- Fixed housing of the joint that turns a robot's arm about the vertical.
- Datum: joint axis and the seat of the output bearing, z = 0, up.
- Bearing: crossed roller, 120 outside, 15 high, with eight M5 screws on 105 from 22.5°. Its inner ring, 85 across, turns. Above it goes a lip seal, 125 outside, from z = 12.
- Gear: a toothed ring, 110 outside, from z = -25 to -39. A flexing cup of 81 diameter turns above it.
- The gear case below centres on the ring's last 5 mm; its rim ends at z = -34. Eight M5 screws come up through the ring to z = -16, on 100, at ±11.25, ±78.75, ±101.25 and ±146.25°.
- Above, a turning flange has its underside at z = 16. A hood surrounds the joint with a 136 mm hole.
- Loads: 380 N m tilting, 280 N m peak torque, 460 N weight.
- Grease inside, rain outside. 30 a year.

Bearing and gear ring must share one axis, so this is a turned part: 6061, 134 mm across, anodised. That clears the hood's hole by 1 mm all round.

The bearing sits in a 120 mm bore, 12 mm deep, with 7 mm of wall. The last 3 mm open to 125 mm for the seal. From below, a 110 mm bore takes the gear ring to a depth of 8.8 mm. The drum ends at z = -33.8, 0.2 mm short of the gear case's rim, so the screws clamp the ring and not the rims. Sealant closes this gap and the one at the hood against rain.

Between the two seats stands a 25 mm web with an 84 mm bore, 1.5 mm clear of the flexing cup. Its top edge is cut back to 89 mm, 1 mm deep, to clear the bearing's inner ring. The web holds both sets of screws. The long ones thread only into its lower 13 mm, of which they use 9.

Eight evenly spaced screws would see 4 x 380 / (8 x 0.1) = 1.9 kN at worst from the tilting moment. The long ones are unevenly spaced, and the worst of them sees 12% more, 2.1 kN, which M5 can take.

The part in build123d (millimetres):

```python
"""Turret drum."""

from math import cos, radians, sin
from types import SimpleNamespace as Sizes
from build123d import *

PITCH = {3: 0.5, 4: 0.7, 5: 0.8, 6: 1, 8: 1.25, 10: 1.5, 12: 1.75}
CLEAR = {3: 3.4, 4: 4.5, 5: 5.5, 6: 6.6, 8: 9, 10: 11, 12: 12.5}  # ISO 273 clearance holes, but a closer one for M12
LEAD_IN = 0.5
BEARING_W = 15
SEAL_W = 2.5
RING_55 = Sizes(bore=55, od=120, race=85, inner=65, outer=105, m=5)
SIZE_32 = Sizes(n=32, od=110, w=14, pcd=100, m=5, cup=37.8, teeth=81.3, boss=52, boss_t=7, pilot=26, boss_pcd=40, boss_m=8, reach=39, shaft=25, tube=18, ring=RING_55, drum=134)
SPLINE_HOLES = 16
SPLINE_PILOT = 5
WORM_BOLTS, DRUM_BOLTS = ([s * (k + 0.5) * 360 / SPLINE_HOLES for k in used for s in (-1, 1)] for used in ((0, 3, 4, 6), (1, 3, 5, 7)))  # angles
DOWN = (Align.CENTER, Align.CENTER, Align.MAX)


def polar(r, angle, about=(0, 0)):
    return about[0] + r * cos(radians(angle)), about[1] + r * sin(radians(angle))


def circle_of(pcd, count, start=0.0):
    return [polar(pcd / 2, start + 360 * k / count) for k in range(count)]


def on(face, points):
    """Places on a face, whose z points out of the metal."""
    return [face * Pos(*p) for p in points]


def above(z, points=((0, 0),)):
    return on(Pos(0, 0, z), points)


def below(z, points=((0, 0),)):
    return [Pos(*p, z) * Rot(180, 0, 0) for p in points]


def turned(*profile, mode=Mode.ADD):
    """Revolves an outline of (diameter, z) about z."""
    with BuildSketch(Plane.XZ) as outline:
        Polygon(*[(d / 2, z) for d, z in profile], align=None)
    revolve(outline.sketch, Axis.Z, mode=mode)


def ring(bore, od, z0, z1, edge=0.0):
    if edge:
        turned((bore, z0), (od - 2 * edge, z0), (od, z0 + edge), (od, z1 - edge), (od - 2 * edge, z1), (bore, z1))
    else:
        turned((bore, z0), (od, z0), (od, z1), (bore, z1))


def drilled(places, d, depth):
    with Locations(*places):
        Cylinder(d / 2, depth, align=DOWN, mode=Mode.SUBTRACT)


def countersunk(places, d, mouth):
    with Locations(*places):
        Cone(d / 2, mouth / 2, (mouth - d) / 2, align=DOWN, mode=Mode.SUBTRACT)


def bored(places, d, depth):
    """A seat with its lead-in."""
    drilled(places, d, depth)
    countersunk(places, d, d + 2 * LEAD_IN)


def tapped(places, m, depth):
    """A blind thread, with the tap drill three pitches deeper."""
    drilled(places, m, depth)
    drilled(places, m - PITCH[m], depth + 3 * PITCH[m])


def spline_bolts(gear, angles):
    return [polar(gear.pcd / 2, a) for a in angles]


def reducer_seats(gear, angles):
    """In a drum: seats of the output bearing and its seal, room for the flexspline, and the threads of bearing and spline."""
    web = gear.reach - gear.w
    drilled(above(BEARING_W), gear.ring.od + 2 * SEAL_W, 3)
    bored(above(BEARING_W - 3), gear.ring.od, BEARING_W - 3)
    drilled(above(0), gear.ring.race + 4, 1)
    drilled(above(0), round(gear.teeth + 3), web)
    tapped(above(0, circle_of(gear.ring.outer, 8, 22.5)), gear.ring.m, gear.ring.m + 7.5)
    drilled(above(0, spline_bolts(gear, angles)), gear.m, web)
    drilled(above(0, spline_bolts(gear, angles)), CLEAR[gear.m], web - 2 * gear.m - 3)


gear = SIZE_32

proud = SPLINE_PILOT + 0.2
with BuildPart() as drum:
    ring(0, gear.drum, proud - gear.reach, BEARING_W, LEAD_IN)
    bored(below(proud - gear.reach), gear.od, gear.w - proud)
    reducer_seats(gear, WORM_BOLTS)

result = drum.part
```
